The lower skirts of a robot are thin ABS shells with an inward ledge. The ledge's underside lies 13 above a steel base plate, and we need something to hold it there at each screw.

Datum is the screw's axis on the plate's upper face. At eight places an M5 screw comes up through the plate and reaches 6 above it; it needs a thread there that survives repeated removal. At the other two an M5 screw comes down through the ledge into a thread in the plate. One part should serve both.

The ledge reaches at least 14 from the axis on every side. Kicks are taken by steel stays behind the skirt, so the part sees only the skirt's weight and the screw's clamping. With ten on each robot, that makes 3,000 a year.

A plain ABS ring does both jobs. ABS can be solvent bonded under the ledge, so the part stays with the skirt when that comes off.

The ring is 13 high, the full gap, so tightening a screw doesn't bend the ledge. It is 20 across, inside the 14 mm of ledge around the axis, and that leaves a broad face for the bond.

The 6 mm bore goes right through. At eight places it takes a knurled M5 insert, 8 long, set from below, because a thread cut in ABS would wear with each removal. At the other two the same bore lets the M5 screw pass.

A lathe faces, drills and parts it from rod in one holding. For so simple a shape I see no need for a mould.

CAD program (FreeCAD, mm):

```python
"""Skirt boss. Bonded under a skirt's ledge; takes an M5 insert, or at the tail lets the screw through"""

import FreeCAD as App
import Part
from FreeCAD import Vector

WALL = 4
SKIRT_TOP = 178
PLATE_Z = 155
PLATE_T = 6
PLATE_TOP = PLATE_Z + PLATE_T

BOSS_D, BOSS_H = 20, SKIRT_TOP - WALL - PLATE_TOP
outside = BOSS_D
bore = 6
height = BOSS_H
z = 0

body = Part.makeCylinder(outside / 2, height, Vector(0, 0, z))
hole = Part.makeCylinder(bore / 2, height + 2, Vector(0, 0, z - 1))

result = body.cut(hole)
Part.show(result)
```
